This gear takes the drive from a coreless motor, 4 mm across, to the wheel on a servo's lead screw. Distances run forward from the end of the motor's nose.

- Motor shaft: 0.7 mm, reaching 3.7 mm, with ten small knurl crests 0.03 mm high between 0.68 and 1.88 mm.
- Wheel: 33 teeth, module 0.2, 20°, profile shift −0.3, 6.84 mm across the tips. Its teeth lie between 1.10 and 1.80 mm, and its axis is 4.2 mm from the shaft's.
- Reduction 3.67:1.
- Stall torque 0.144 N mm, in both directions; 70,000 rpm unloaded.
- No lubricant; damp air at times.
- It must not slip on the shaft or touch the nose.
- One per servo, 100,000 a year.

Nine teeth give the 3.67:1 reduction at 4.2 mm centres. So few teeth are thin at the root, so the profile is shifted by +0.3, the opposite of the wheel's. That makes each tooth 0.32 mm thick at the pitch circle instead of 0.28 mm. The tips are 2.25 mm across and clear the wheel's roots by about 0.1 mm.

The load is small: 0.144 N mm at a 0.9 mm radius is 0.16 N on a tooth. Moulded PA6 carries it and runs dry.

The bore is 0.69 mm, a light press on the 0.7 mm shaft, and the knurl's crests bite in to carry the torque. About 0.35 mm of wall is left under the tooth roots. A 0.1 mm lead-in at the motor end starts the bore on the shaft.

The length is 1.75 mm, from 0.40 to 2.15 mm. It covers the whole knurl and overlaps the wheel on both sides, so its position along the shaft isn't critical.

CAD program (FreeCAD, mm):

```python
"""Pinion. z = 0 is its front end, 2.15 mm ahead of the motor's nose, and z runs back toward the motor."""

from math import acos, asin, cos, pi, radians, sin, sqrt, tan
import FreeCAD as App
import Part
from FreeCAD import Vector

MODULE, PRESSURE_ANGLE, SHIFT, BACKLASH = 0.2, 20, 0.3, 0.07
PINION_TEETH = 9
PINION_D = 2.25
PINION_L = 1.75
DEDENDUM = 1.35
ROOT_R = 0.25 * MODULE
PINION_GRIP = 0.01
LEAD_IN = 0.1
SHAFT_D = 0.7


def polar(r, angle):
    return Vector(r * cos(angle), r * sin(angle), 0)


def gear_outline(teeth, shift, outside):
    """Involute spur teeth, the first one on +x."""
    pitch_r = MODULE * teeth / 2
    base_r, root_r, tip_r = pitch_r * cos(radians(PRESSURE_ANGLE)), pitch_r + MODULE * (shift - DEDENDUM), outside / 2
    thickness = MODULE * (pi / 2 + 2 * shift * tan(radians(PRESSURE_ANGLE))) - BACKLASH / 2

    def involute(r):
        angle = acos(min(base_r / r, 1))
        return tan(angle) - angle

    def flank_point(r, side):
        angle = thickness / (2 * pitch_r) + involute(pitch_r) - involute(r)
        return polar(r, side * angle)

    radii = [base_r + (tip_r - base_r) * (k / 4) ** 1.5 for k in range(5)]

    # below the base circle the flanks are radial, with a fillet into the root circle
    fillet_r = root_r + ROOT_R
    foot_angle = thickness / (2 * pitch_r) + involute(pitch_r) + asin(ROOT_R / fillet_r)

    def flank(side):
        """Root fillet, radial line and involute, from the root outward."""
        center = polar(fillet_r, side * foot_angle)
        low = polar(root_r, side * foot_angle)
        high = flank_point(sqrt(fillet_r**2 - ROOT_R**2), side)
        toward_corner = (low - center) + (high - center)
        middle = center + toward_corner * (ROOT_R / toward_corner.Length)
        curve = Part.BSplineCurve()
        curve.interpolate([flank_point(r, side) for r in radii])
        return [
            Part.Arc(low, middle, high).toShape(),
            Part.LineSegment(high, flank_point(base_r, side)).toShape(),
            curve.toShape(),
        ]

    tip = Part.Arc(flank_point(tip_r, -1), Vector(tip_r, 0, 0), flank_point(tip_r, 1)).toShape()
    root = Part.Arc(
        polar(root_r, foot_angle), polar(root_r, pi / teeth), polar(root_r, 2 * pi / teeth - foot_angle)
    ).toShape()
    tooth = flank(-1) + [tip] + flank(1)[::-1] + [root]
    edges = [e.rotated(Vector(0, 0, 0), Vector(0, 0, 1), 360 * k / teeth) for k in range(teeth) for e in tooth]
    return Part.Face(Part.Wire(edges))


bore_r = (SHAFT_D - PINION_GRIP) / 2
pinion = gear_outline(PINION_TEETH, SHIFT, PINION_D).extrude(Vector(0, 0, PINION_L))
pinion = pinion.cut(Part.makeCylinder(bore_r, PINION_L))
pinion = pinion.cut(Part.makeCone(bore_r, bore_r + LEAD_IN, LEAD_IN, Vector(0, 0, PINION_L - LEAD_IN)))

result = pinion
Part.show(result)
```
